Please design the front bottom rail of a cabinet's welded steel frame. It ties the two front posts together and holds the frame down on the base.

Take the middle of the cabinet as zero. The posts are 25 x 25 mm tube with a 1.5 mm wall, and their outer faces lie at 282 mm on each side. They stand on the same deck as the rail, against its front face. Under the 3 mm aluminium deck are two aluminium posts with an M6 thread on top, 195 mm to each side and 12.5 mm behind the front posts' rear faces. The deck has 6.6 mm holes there.

When the cabinet is pushed sideways, each of these two points is lifted with up to 150 N and pressed with 500 N. Screws can only be driven from above. Drinks may be spilt on the deck. We need 120 a year.

The rail is a length of the same tube as the posts, 25 x 25 x 1.5 mm in S235, so the joints weld evenly and the saw cuts one stock. At 564 mm it ends flush with the posts' outer faces.

The question is how to screw a closed tube down. A long screw through both walls would squeeze the tube as it is tightened. Here the head goes inside: a 12 mm hole in the upper wall lets in an M6 cap screw with its 10 mm head, and the head bears on the lower wall over a 6.6 mm hole. Wall, deck and post are then clamped directly on one another. Lifted with 150 N, that wall sees 150 x 22 / 8 / 6.9 = 60 MPa in bending.

Both pairs of holes lie 195 mm from the middle. They are drilled after welding, so they meet the threads below, and the frame is then coated against spills. A sprayed coat doesn't reach the inside of the tube, though, and two open 12 mm holes would let drinks in, onto bare steel and the screws. So a push-in rubber plug, made for a 12 mm hole in 1.5 mm sheet, closes each upper hole once its screw is tight. The 6 mm screw head leaves 16 mm of room under it, and it can be levered out to reach the screw again.

Drinks could also creep under the rail to the deck's 6.6 mm holes, so the rail is bedded on the deck in a thin bead of sealant, along both edges and round each hole. The screws are tightened while it is still wet, so that it is squeezed aside at the screws and the wall still bears on the deck.

The part in CadQuery (millimetres):

```python
"""Front bottom rail: it runs along z from one end, so the cabinet's middle is at z = 282; its upper face looks toward +y."""

import cadquery as cq

SHEET_T = 2
TUBE, TUBE_WALL, TUBE_R = 25, 1.5, 3  # upright frame
CLEAR = {3: 3.4, 4: 4.5, 5: 5.5, 6: 6.6}  # clearance holes
KEY_HOLE = 12  # lets a screw into a tube, to bear on its far wall
FRAME_X = 284
POST_OUT = FRAME_X - SHEET_T
SPACER_X = 195
SIDES = (1, -1)  # right, left


def rounded(w, h, r, length):
    return cq.Workplane("XY").box(w, h, length, centered=(True, True, False)).edges("|Z").fillet(r)


CROSS_L = 2 * POST_OUT
SILL_HOLES = [(0, POST_OUT + s * SPACER_X) for s in SIDES]

# bedded in sealant on the deck; a 12 mm plug closes each key hole once its screw is tight
sill = rounded(TUBE, TUBE, TUBE_R, CROSS_L).cut(
    rounded(TUBE - 2 * TUBE_WALL, TUBE - 2 * TUBE_WALL, TUBE_R - TUBE_WALL, CROSS_L)
)
upper_face = cq.Workplane("XZ", origin=(0, TUBE / 2, 0)).pushPoints(SILL_HOLES)

result = (
    sill
    .cut(upper_face.circle(CLEAR[6] / 2).extrude(TUBE + 1))
    .cut(upper_face.circle(KEY_HOLE / 2).extrude(5))
)
```
